- Lower half of a small air-distribution box on a child's wrist.
- Origin: middle of the box, on the seam; x to the thumb, y to the elbow, z up.
- Upper half: 86 mm long, straight rear at y = 19.5, bowed front to y = −20, end radius 17.5. Its 5.8 mm screw bosses reach down to z = −3.4 at (±34.5, 2).
- Screws from below: 2.9 × 9.5 mm, head 5.5 × 2.4 mm.
- Air splitter: 43 × 9 mm, front face at y = 11.3, with five tube barbs 8 mm apart about x = 0; its 36 × 6.4 mm plate shows through the rear wall and carries the barb for the air hose.
- 6 mm tubes cross the front at (x, y, z): (−37, −9.8, −2.2), (−17, −17.7, 0), (2, −19.1, 0), (23.5, −16.3, 0), (41.3, −3.5, 0), heading −26, −16, 3, 26 and 92 degrees from −y towards x.
- A 38 × 24 mm adhesive pad goes underneath, centred near (12, 5).
- At most 10 mm deep. 10,000 a year.

The tubes and splitter are already joined when they go in, so every opening in the side wall is a notch open to the seam and the whole set is laid in from above. The notches are 6.6 mm wide for 6 mm tube.

I injection mould it in ABS with 1.2 mm walls and one degree of draft, 7.2 mm deep. The screw heads sink into 6.2 mm counterbores and seat at z = −4.6, so nothing stands proud beside the pad. A boss round each counterbore rises to z = −3.4 and meets the upper half's boss there, so the screw clamps solid plastic and doesn't bend the floor.

Two ribs, 1 mm thick, stand 0.1 mm in front of the splitter, outside its outer barbs, and keep it against the rear wall when the hose is pushed on. Two tongues, 3 mm long, rise 1.5 mm over the seam inside the rear wall and stop the upper half sliding towards the fingers; in the other directions the screws in their 3.2 mm holes hold it to 0.15 mm. By itself, the tongues' taper would leave a slit between each of them and the wall, from nothing at z = −2 to 0.05 mm at the seam, which no mould steel can form. So each tongue is joined solidly to the wall up to z = 0.

The part in build123d (millimetres):

```python
"""Box base."""

import math
from build123d import *

BOX_LENGTH, BOX_REAR, BOX_FRONT, BOX_END_R = 86, 19.5, 20, 17.5
SHELL_HEIGHT, SHELL_EDGE_R, DRAFT = 7.2, 1.8, 1
LEAN = math.tan(math.radians(DRAFT))
WALL = 1.2
RIM_WIDTH = 2.4
FACE_DEPTH = 0.6
PLAY = 0.1
TONGUE_LENGTH, TONGUE_THICK, TONGUE_HEIGHT = 3, 1.2, 1.5
TONGUES = [(x, BOX_REAR - WALL - TONGUE_THICK / 2) for x in (-24, 24)]
SCREW_X, SCREW_Y = 34.5, 2
SCREW_HEAD_H = 2.4
SCREW_SEAT = -SHELL_HEIGHT + SCREW_HEAD_H + 0.2
COUNTERBORE_D = 6.2
CLEAR_D = 3.2
WINDOW_LENGTH, WINDOW_HEIGHT = 36, 6.4
RIB_X, RIB_THICK, RIB_LENGTH = 20.4, 1, 4
PORTS = {"little": (-37, -9.8, -2.2, -26), "ring": (-17, -17.7, 0, -16), "middle": (2, -19.1, 0, 3), "index": (23.5, -16.3, 0, 26), "thumb": (41.3, -3.5, 0, 92)}
SPLITTER_DEPTH = 5.5
LID_THICK = 1.4
LID_Y = BOX_REAR - WALL - PLAY
SPLITTER_Y = LID_Y - LID_THICK
TUBE_D = 6


def stance(x, y, z, yaw=0, pitch=0, roll=0):
    return Pos(x, y, z) * Rot(0, 0, yaw) * Rot(pitch, 0, 0) * Rot(0, roll, 0)


def box_outline(inset=0.0, z=0.0):
    """Straight at the rear, bowed at the front, round at both ends."""
    x, y = BOX_LENGTH / 2 - BOX_END_R, BOX_REAR - BOX_END_R
    drop = BOX_FRONT + y
    bow = (x ** 2 + drop ** 2 - BOX_END_R ** 2) / (2 * (drop - BOX_END_R))
    r, way = BOX_END_R - inset, Vector(x, drop - bow).normalized()
    meet = Vector(x, y) + way * r
    with BuildSketch(Plane.XY.offset(z)) as outline:
        with BuildLine():
            Line((x, y + r), (-x, y + r))
            ThreePointArc((-x, y + r), (-x - r, y), (-meet.X, meet.Y))
            ThreePointArc((-meet.X, meet.Y), (0, inset - BOX_FRONT), meet)
            ThreePointArc(meet, (x + r, y), (x, y + r))
        make_face()
    return outline.sketch


def port_of(name):
    x, y, z, heading = PORTS[name]
    return stance(x, y, z, heading)


def box_openings():
    """Notches for the five tubes, and the window of the splitter's plate; all open towards the seam."""
    with BuildPart() as openings:
        for name in PORTS:
            drop = -PORTS[name][2]
            with BuildSketch(Plane(port_of(name) * Rot(90, 0, 0))):
                with Locations((0, drop / 2)):
                    SlotOverall(TUBE_D + 0.6 + drop, TUBE_D + 0.6, rotation=90) if drop else Circle(TUBE_D / 2 + 0.3)
            extrude(amount=5, both=True)
        with BuildSketch(Plane.XZ.offset(-BOX_REAR)):
            SlotOverall(WINDOW_LENGTH + 2 * PLAY, WINDOW_HEIGHT + 2 * PLAY)
        extrude(amount=WALL + 1.2, both=True)
    return openings.part


SCREWS = [(x, SCREW_Y) for x in (-SCREW_X, SCREW_X)]
RIBS = [(x, SPLITTER_Y - SPLITTER_DEPTH - PLAY - RIB_LENGTH / 2) for x in (-RIB_X, RIB_X)]


def shell_outside(way):
    """The outer body of the top (way 1) or the base (way -1)."""
    with BuildPart() as shell:
        loft([box_outline(), box_outline(SHELL_HEIGHT * LEAN, way * SHELL_HEIGHT)], ruled=True)
        fillet(shell.edges().group_by(Axis.Z)[-1 if way > 0 else 0], SHELL_EDGE_R)
        if way > 0:
            extrude(box_outline(RIM_WIDTH, SHELL_HEIGHT - FACE_DEPTH), FACE_DEPTH, mode=Mode.SUBTRACT)
        else:
            with Locations(*[(x, y, -SHELL_HEIGHT) for x, y in SCREWS]):
                Cone(COUNTERBORE_D / 2 + 0.05, COUNTERBORE_D / 2, SHELL_HEIGHT + SCREW_SEAT, align=(Align.CENTER, Align.CENTER, Align.MIN), mode=Mode.SUBTRACT)
    return shell.part


def shell_room(way, depth):
    with BuildPart() as room:
        loft([box_outline(WALL), box_outline(WALL + depth * LEAN, way * depth)], ruled=True)
        fillet(room.edges().group_by(Axis.Z)[-1 if way > 0 else 0], 0.6)
    return room.part


floor = WALL - SHELL_HEIGHT
with BuildPart() as base:
    add(shell_outside(-1))
    add(shell_room(-1, -floor), mode=Mode.SUBTRACT)
    with BuildSketch(Plane.XY.offset(floor)):  # bosses round the screw heads
        with Locations(*SCREWS):
            Circle(COUNTERBORE_D / 2 + 1.3)
    extrude(amount=SCREW_SEAT + WALL - floor, taper=DRAFT)
    add(shell_outside(-1), mode=Mode.INTERSECT)
    with BuildSketch(Plane.XY.offset(floor)):  # ribs that hold the splitter
        with Locations(*RIBS):
            Rectangle(RIB_THICK, RIB_LENGTH)
    extrude(amount=-1 - floor, taper=DRAFT / 2)
    with BuildSketch(Plane.XY.offset(floor)):  # tongues that stop the top sliding towards the fingers
        with Locations(*TONGUES):
            Rectangle(TONGUE_LENGTH, TONGUE_THICK)
    extrude(amount=TONGUE_HEIGHT - floor, taper=DRAFT / 2)
    with BuildSketch(Plane.XY.offset(floor)):  # joins them to the wall up to the seam, where their taper would leave a slit
        with Locations(*[(x, BOX_REAR - WALL) for x, y in TONGUES]):
            Rectangle(TONGUE_LENGTH, TONGUE_THICK)
    extrude(amount=-floor, taper=DRAFT / 2)
    with Locations(*[(x, y, 0) for x, y in SCREWS]):
        Hole(CLEAR_D / 2, SHELL_HEIGHT)
    add(box_openings(), mode=Mode.SUBTRACT)

result = base.part
```
